Two folding blades have to be joined to a drone motor that turns at 3,929 rpm with 1.3 N m and 46 N of thrust, each blade pulling outward with 600 N. With the motor's face as datum, there are four M3 threads, 7 mm deep, on an 18 mm circle in a 31 mm face, and a 6 mm shaft end standing 3 mm out; the blades pivot 29 mm either side of the axis on screws with a 6 mm shoulder 12.1 mm long and an M4 lock nut, 5 mm high, at the motor's end. Each blade root is 6 mm thick with a 7 mm radius, lies between a 0.5 mm washer and a spring washer that is 0.6 mm high when fitted, and is backed by a 3 mm plate that carries the screw's head; the nuts must go tight while the blades stay free to fold, and 400 hubs are needed a year.

Tight nuts and free blades need fixed distances, so the hub sets them in metal. A 28 mm post, 7.1 mm high, equals washer, blade and spring washer together, and the backing plate seats on it. Each screw's shoulder lands 2 mm deep in the hub, and its nut pulls against the 1.5 mm of metal behind. The blade is left with only the spring washer's friction.

The body is 8 mm thick, milled from 6061. Its outline runs in tangents from a 31 mm middle, matching the motor's face, to 7 mm radii round the pivots. About half of a blade's pull bears on 6 × 1.7 mm of shoulder bore, 29 MPa.

A 6.03 mm bore centres the hub on the shaft. Bore, bolt circle and pivots are cut in one set-up, so the blades run true. The four M3 heads sink through the post onto 4.5 mm of metal. The nuts sit in 10.5 mm pockets on the motor's side.

The part in build123d (millimetres):

```python
"""Propeller hub. The plate seats on its post and the blades' screws on their shoulders, so that the nuts go tight and the blades stay free."""

import math
from build123d import *

CLEAR = {2: 2.4, 2.2: 2.6, 2.5: 2.9, 2.9: 3.3, 3: 3.4}
COUNTERBORE = {2: 4.6, 2.2: 4.8, 2.5: 5.2, 3: 6.2}
EDGE = 0.3
RUN = 0.03
LEAD_IN = 0.5
PROP_PCD = 18
SHAFT_D = 6
HUB_D = 31
HUB_T = 8
HUB_POST_D = 28
HUB_SEAT = 4.5
PIVOT_R = 29
PIVOT_BOSS = 7
WASHER_T = 0.5
PIVOT_D = 6
PIVOT_SEAT = 2
PIVOT_HOLE, NUT_POCKET = 4.2, (10.5, 4.5)  # for ISO 10511 M4
WAVE_GAP = 0.6
BLADE_ROOT_T = 6
X = Vector(1, 0, 0)
Z = Vector(0, 0, 1)
SIDES = (1, -1)
HUB_GAP = WASHER_T + BLADE_ROOT_T + WAVE_GAP


def polar(diameter, count, start=45):
    return [(diameter / 2 * math.cos(a), diameter / 2 * math.sin(a)) for a in (math.radians(start + 360 * k / count) for k in range(count))]


def both(half):
    """A whole outline from its +x half."""
    return [*half, *((-x, y) for x, y in reversed(half))]


def level(points, z):
    return [(x, y, z) for x, y in points]


def facing(origin, normal):
    """A sketch plane whose second axis points up, or along Y if it is level."""
    normal = Vector(normal)
    return Plane(origin, x_dir=Z.cross(normal) if Z.cross(normal).length > 1e-6 else X, z_dir=normal)


def rounds(places, along, diameter, length, mode=Mode.ADD):
    """Round bosses that start at these places."""
    with Locations(*(facing(p, along).location for p in places)):
        Cylinder(diameter / 2, length, align=(Align.CENTER, Align.CENTER, Align.MIN), mode=mode)


def holes(places, along, diameter, depth):
    rounds(places, along, diameter, depth, Mode.SUBTRACT)


def lead_in(places, along, diameter, size=LEAD_IN):
    """Chamfers the mouths of bores that start at these places."""
    with Locations(*(facing(p, along).location for p in places)):
        Cone(diameter / 2 + size, diameter / 2 - size, 2 * size, align=(Align.CENTER, Align.CENTER, Align.MIN), mode=Mode.SUBTRACT)


def hub_outline():
    """A lozenge: tangents from the round middle to the two pivots."""
    turn = math.acos((HUB_D / 2 - PIVOT_BOSS) / PIVOT_R)
    middle, end = (HUB_D / 2 * math.cos(turn), HUB_D / 2 * math.sin(turn)), (PIVOT_R + PIVOT_BOSS * math.cos(turn), PIVOT_BOSS * math.sin(turn))
    with BuildSketch() as outline:
        Polygon(*both([(middle[0], -middle[1]), (end[0], -end[1]), end, middle]), align=None)
        Circle(HUB_D / 2)
        with Locations((PIVOT_R, 0), (-PIVOT_R, 0)):
            Circle(PIVOT_BOSS)
    return outline.sketch


pivots = [(s * PIVOT_R, 0) for s in SIDES]
with BuildPart() as hub:
    extrude(hub_outline(), amount=-HUB_T)
    rounds([(0, 0, -HUB_T)], -Z, HUB_POST_D, HUB_GAP)
    holes([(0, 0, 0)], -Z, SHAFT_D + RUN, HUB_T + HUB_GAP)
    lead_in([(0, 0, 0)], -Z, SHAFT_D + RUN)
    holes(level(polar(PROP_PCD, 4), 0), -Z, CLEAR[3], HUB_SEAT)
    holes(level(polar(PROP_PCD, 4), -HUB_SEAT), -Z, COUNTERBORE[3], HUB_T + HUB_GAP)
    holes(level(pivots, 0), -Z, PIVOT_HOLE, HUB_T)
    holes(level(pivots, 0), -Z, *NUT_POCKET)
    holes(level(pivots, -HUB_T), Z, PIVOT_D, PIVOT_SEAT)
    lead_in(level(pivots, -HUB_T), Z, PIVOT_D, EDGE)

result = hub.part
```
